Background: the tray of a jack tilts about one level hinge, which joins a fixed base to a cradle. The hinge needs its pin.

Measured along the pin from the saddle's middle:

- base uprights, 6 mm thick, from 34 to 40 mm on each side;
- cradle lugs, 6 mm thick, from 40.5 to 46.5 mm on each side.

All four have holes of 18.3 mm and are welded and coated before the pin goes in. It is pushed in from one side, through all of them.

The cradle swings through 31 degrees, slowly and by hand. With an off-centre load at 150% of rating, one side of the hinge carries up to 8.4 kN.

The pin must stay in place without tools or care, and be removable for repair. Nothing stands in the way within 70 mm of the middle. Indoor use, 3,000 a year.

Since the pin enters from one side through four holes, it has one diameter all along, with no head. Bright C45 bar of 18 mm needs only facing, grooving and chamfering at both ends, then zinc plating. The holes' 0.3 mm of play takes the coat and some weld distortion.

The load passes from lug to upright over 6.5 mm, between their middles. That bends the pin with 8,400 x 6.5 = 55 Nm, or 95 MPa on 573 mm³. Pressure in a hole is 8,400/(18 x 6) = 78 MPa. Both are low for a joint that moves seldom and slowly.

A standard circlip at each end keeps it in. The grooves start 46.8 mm from the middle, 0.3 mm outside the lugs, and have a 17 mm root, so they lie outside the loaded length. The pin is 120 mm long, and its ends are chamfered by 0.8 mm.

CAD program (CadQuery, mm):

```python
"""Tilt pin."""

import cadquery as cq

END_PLAY = 0.5  # between lugs that turn on each other
LUG_T = 6
UPRIGHT_V = 34
TILT_PIN_D = 18
TILT_PIN_L = 120
LUG_V = UPRIGHT_V + LUG_T + END_PLAY
CIRCLIPS = {12: (11.5, 1, 3.3, 1.8), 18: (17, 1.2, 3.9, 2.4), 20: (19, 1.2, 4, 2.6), 25: (23.9, 1.2, 4.4, 3)}  # DIN 471: groove, thickness, lug, back


def clip_groove(d, z, way=1):
    """Seat of a DIN 471 circlip, from z up or down."""
    root, thickness = CIRCLIPS[d][:2]
    return (
        cq.Workplane("XY", origin=(0, 0, z))
        .circle(root)
        .circle(root / 2)
        .extrude(way * (thickness + 0.1))
    )


d = TILT_PIN_D
length = TILT_PIN_L
clip = LUG_V + LUG_T + 0.3

pin = cq.Workplane("XY").circle(d / 2).extrude(length / 2, both=True)
for side in (-1, 1):
    pin = pin.cut(clip_groove(d, side * clip, side))
pin = pin.faces("<Z or >Z").edges().chamfer(0.8)

result = pin
```
